- Push-in clamp of a control terminal: it holds two wires side by side, each of 0.5 to 1.2 mm², on a current bar. The bar carries the current.
- Datum: the bar's front edge and underside. The bar is 0.8 thick, 7.4 wide and 12 long.
- Wires enter from the front, 2.2 to each side of the middle and 2.3 above the datum.
- Above each wire is a round tool opening of 3.5, at height 9.6, for letting the wire go.
- The plastic chamber is 7.9 wide and 12.0 high. It runs from 0.1 in front of the datum to a rib 12.1 behind it.
- The two wires may differ in thickness, and either may be pulled out alone.
- Indoors, without maintenance. Need: 90,000 a year, 30 in each breaker.

The spring has to grip two unlike wires without a screw, in a chamber of 12 × 12 × 8 mm. It is a strip of 0.3 mm stainless 301, folded once. At 90,000 a year it is blanked from hard strip and folded on a multi-slide, with no hardening afterwards.

- **Roof.** The upper leg lies under the chamber's ceiling and ends at the rib, which backs it.
- **Tongues.** The other leg slopes down to the bar at 48°, pointing inward. A wire pushes it aside on the way in; a pull on the wire makes its edge bite. A tool from the front pushes it back.
- **Slot.** A cut 0.8 wide makes two tongues of 3.3 mm, so that a thick wire does not lift the spring off a thin one. It runs from their tips through the fold and 1.2 into the roof, 16 long in the flat blank, so that each tongue has its own fold. A slot only 9 long ends 7.5 above the datum and the tool openings begin at 7.9, so a tool pushed straight in presses the undivided strip and lets both wires go. Through the shared fold, a wire of 1.2 mm² then also lifts the other tongue by about 0.7, and a wire of 0.5 mm² is only 0.8 thick.
- **Bend.** Its inside radius is 1.2 mm, four times the thickness, because hard strip cracks in a tight fold.
- **Preload.** The fold is set a little further than it sits, so thin wires are pressed too.

The model, in CadQuery:

```python
"""Clamp spring. Push-in clamp: each of its two tongues presses a wire onto the current bar."""

import math
import cadquery as cq

CLAMP_L, CLAMP_H, CLAMP_HALF, CLAMP_T = 12, 11.9, 3.7, 0.3
TRACK_T = 0.8

roof = CLAMP_H - CLAMP_T / 2
slope = math.atan2(roof - TRACK_T, 8.5 + 1.4)  # between the roof and the tongues

# The sheet is bent to the inside radius r
r = 4 * CLAMP_T
R = r + CLAMP_T
bend = (-1.4 + (r + CLAMP_T / 2) / math.tan(slope / 2), CLAMP_H - R)
tip = (8.5, TRACK_T)
middle, end = math.pi - slope / 2, 1.5 * math.pi - slope


def polar(center, radius, angle):
    return center[0] + radius * math.cos(angle), center[1] + radius * math.sin(angle)


spring = (
    cq.Workplane("YZ")
    .moveTo(CLAMP_L, CLAMP_H)
    .lineTo(bend[0], CLAMP_H)
    .threePointArc(polar(bend, R, middle), polar(bend, R, end))
    .lineTo(*polar(tip, CLAMP_T / 2, end))
    .lineTo(*polar(tip, -CLAMP_T / 2, end))
    .lineTo(*polar(bend, r, end))
    .threePointArc(polar(bend, r, middle), (bend[0], CLAMP_H - CLAMP_T))
    .lineTo(CLAMP_L, CLAMP_H - CLAMP_T)
    .close()
    .extrude(CLAMP_HALF, both=True)
)

# Slot between the two tongues, from their tips through the fold into the roof
slot_end = 2.8  # in the roof; the slot is 16 long in the flat blank
slot = (
    cq.Workplane("YZ")
    .polyline([(-1, 0), (10, 0), (10, 11), (slot_end, 11), (slot_end, 13), (-1, 13)])
    .close()
    .extrude(0.4, both=True)
)

result = spring.cut(slot)
```
